A cable chain follows the travelling powder spreader of a metal printer. Its moving end needs an arm on the spreader that holds it just above a fixed hood, on which the chain glides.

- Datum: top of the spreader's aluminium bridge; x from the bridge's middle, y along the travel from its centre line.
- A trough on the bridge ends at x 243.
- The hood starts at x 300 and its top is 11 mm up. The chain's links glide on it, but neither the arm nor the chain's end may touch it.
- Chain end: 15 mm wide, 15 high, 30 long, centred at x 308. It hangs from its flat side. A 5 mm thick flange beside it has two holes for M3 screws at x 320, y ±7.5, driven from below.
- The chamber's roof is 55 mm above the datum.
- Motion: 728 mm at 400 mm/s. Chain and cable weigh less than 0.3 kg.
- Argon and abrasive metal powder, so no paint.
- Needed: 40 a year.

The arm has to step up from the bridge and reach outward over the hood's edge, so it is a Z: a strip 30 mm wide with two bends. It is laser-cut from 2 mm 304 sheet and folded. Stainless steel needs no coating that powder could wear off.

The height follows from the chain. Its end is 15 mm high and the hood's top is 11 mm up, so the shelf's underside lies at 28 mm and leaves 2 mm of air.

The foot starts at x 256, clear of the trough, and has two holes for M4 screws. The upright stands at x 284, 16 mm before the hood. From there the shelf runs out to x 328, past the chain's screws.

Those screws come from below, where a nut on top would be one more loose part over the powder. The shelf is therefore tapped M3, with four turns of thread in 2 mm. Even the full 3 N of chain and cable at 25 mm gives only 3 x 25 / 20 = 4 MPa.

CAD program (CadQuery, mm):

```python
"""Chain carrier. Its z counts from 145 mm below the top of the bridge."""

import cadquery as cq

BOTH = (-1, 1)
SHEET = 2
BEAM_H = 100
BRIDGE_T = 15
CHAINS = {"dosing": (15, 15, 30, 6.8, 3), "piston": (40, 30, 50, 18.5, 5)}  # clamps at the ends of a chain or loop: width, height, length, bundle, screw
CLEARANCE = {3: 3.4, 4: 4.5, 5: 5.5, 6: 6.6, 8: 9, 10: 11, 12: 13.5}
BLOCKS = {20: (44, 30, 4.6, 92, 32, 50), 30: (60, 45, 6, 98, 40, 40)}  # width, top, clearance, length, holes across and along

BRIDGE_Z = BEAM_H + BLOCKS[20][1]
BRIDGE_TOP = BRIDGE_Z + BRIDGE_T
RAIL_HOOD_Z = BRIDGE_TOP + 9
DOSING_CHAIN_X, CARRIER_X, CARRIER_Z = (308, 418), (256, 284), RAIL_HOOD_Z + 19


def bends(*points):
    """Selects the edges across the sheet at the (x, z) points."""
    first, second = (cq.selectors.NearestToPointSelector((x, 0, z)) for x, z in points)
    return first + second


foot, web = CARRIER_X
end = DOSING_CHAIN_X[0] + 20
inner = [(web - SHEET, BRIDGE_TOP + SHEET), (web, CARRIER_Z)]
outer = [(web, BRIDGE_TOP), (web - SHEET, CARRIER_Z + SHEET)]

carrier = (
    cq.Workplane("XZ")
    .polyline([
        (foot, BRIDGE_TOP),
        outer[0],
        inner[1],
        (end, CARRIER_Z),
        (end, CARRIER_Z + SHEET),
        outer[1],
        inner[0],
        (foot, BRIDGE_TOP + SHEET),
    ])
    .close()
    .extrude(15, both=True)
)
carrier = carrier.edges("|Y").edges(bends(*inner)).fillet(SHEET)
carrier = carrier.edges("|Y").edges(bends(*outer)).fillet(2 * SHEET)

# clearance holes in the foot
carrier_holes = (
    cq.Workplane("XY", origin=(foot + 10, 0, BRIDGE_TOP))
    .pushPoints([(0, s * 8) for s in BOTH])
    .circle(CLEARANCE[4] / 2)
    .extrude(SHEET)
)

# tapped holes for the chain clamp
width, height, long, _, d = CHAINS["dosing"]
chain_holes = (
    cq.Workplane("XY", origin=(DOSING_CHAIN_X[0] + width / 2 + 1.5 * d, 0, CARRIER_Z))
    .pushPoints([(0, s * long / 4) for s in BOTH])
    .circle(d / 2)
    .extrude(SHEET)
)

result = carrier.cut(carrier_holes).cut(chain_holes)
```
